Operators watch wafers through a dryer's door. Its window also carries the inflatable seal that locks the door. Depth d runs back from the door ring's rear face; angles are counter-clockwise from the right, seen from outside.
- Door ring: 194 sight opening; four holes for M5 screws at radius 135, 45° off the axes; 3 mm gas outlet with O-ring at radius 104, 215°.
- Front plate: 300 opening.
- Bowl mouth: 244 bore from d 13, with a locking channel from d 18 to 26.
- Seal: 10 wide, seated on 222 diameter, centred at d 22, filled to 1.4 bar through a rubber stem 4.5 × 5 at 215°, pointing inward.
- Hinge axis: 166 left of centre, 10 ahead of the ring's rear face.
- Rotor: begins at d 45.
- Water, dilute peroxide, up to 80 °C.
- 300 a year.

Pane and seal carrier are one piece of cast acrylic, so no joint between them can hold rinse water. It is round throughout, so it is turned, then drilled and polished clear.

- **Flange, 290 × 10:** it passes the front plate's opening with 5 mm a side and gives the four M5 screws 10 mm of thread.
- **Plug, 238 across, ending at d 32:** it has 3 mm a side in the mouth. With its 2 mm end chamfer, its far corner swings at √(285² + 40²) = 287.8 mm from the hinge, inside the mouth's 288.
- **Seal channel, 10 wide and 8 deep:** the 5 mm lip behind it bends under 0.14 MPa with (0.14 × 8² / 2) / (5² / 6) = 1.1 MPa, little for acrylic.
- **Gas way:** a 3 mm hole, 25 deep from the front, meets a 4 mm hole from the channel's floor. The 4.5 mm stem seals by being squeezed into that.

The part in FreeCAD (millimetres):

```python
"""Door window. Its plug enters the bowl mouth and carries the seal in a channel.
z = 0 is the door ring's rear face and z points outward, so d = -z. GROOVE_AT counts from the front plate's face, RING_GAP further back."""

from math import cos, radians, sin
import FreeCAD as App
import Part
from FreeCAD import Vector

DOWN = Vector(0, 0, -1)
FEED_ANGLE = 215
RING_GAP = 3
DOOR_SCREW_R = 135
WINDOW_D, WINDOW_T, PLUG_D, PLUG_L = 290, 10, 238, 22
GROOVE_D = 222
GROOVE_W = 10
GROOVE_AT = -14
FEED_R = 104
FEED_D = 3
FEED_JET = 4


def polar(radius, angle):
    return radius * cos(radians(angle)), radius * sin(radians(angle))


def circle_of(radius, count, start=0):
    return [polar(radius, start + 360 * k / count) for k in range(count)]


def level(points, z):
    return [Vector(x, y, z) for x, y in points]


def drill(shape, diameter, depth, starts, way):
    return shape.cut([Part.makeCylinder(diameter / 2, depth, p, way) for p in starts])


def turn(profile):
    """A profile of (diameter, z) revolved about z."""
    points = [Vector(d / 2, 0, z) for d, z in profile]
    face = Part.Face(Part.makePolygon(points + points[:1]))
    return face.revolve(Vector(0, 0, 0), Vector(0, 0, 1), 360)


DOOR_SCREWS = circle_of(DOOR_SCREW_R, 4, 45)
FEED_IN = Vector(*polar(-1, FEED_ANGLE), 0)

groove, end = GROOVE_AT - RING_GAP, -WINDOW_T - PLUG_L
window = turn([
    (0, 0),
    (WINDOW_D, 0),
    (WINDOW_D, -WINDOW_T),
    (PLUG_D, -WINDOW_T),
    (PLUG_D, groove),
    (GROOVE_D, groove),
    (GROOVE_D, groove - GROOVE_W),
    (PLUG_D, groove - GROOVE_W),
    (PLUG_D, end + 2),
    (PLUG_D - 4, end),
    (0, end),
])
window = drill(window, 5, WINDOW_T, level(DOOR_SCREWS, 0), DOWN)
window = drill(window, FEED_D, GROOVE_W / 2 + 3 - groove, level([polar(FEED_R, FEED_ANGLE)], 0), DOWN)
window = drill(window, FEED_JET, PLUG_D / 2 - FEED_R, level([polar(PLUG_D / 2, FEED_ANGLE)], groove - GROOVE_W / 2), FEED_IN)

result = window
Part.show(result)
```
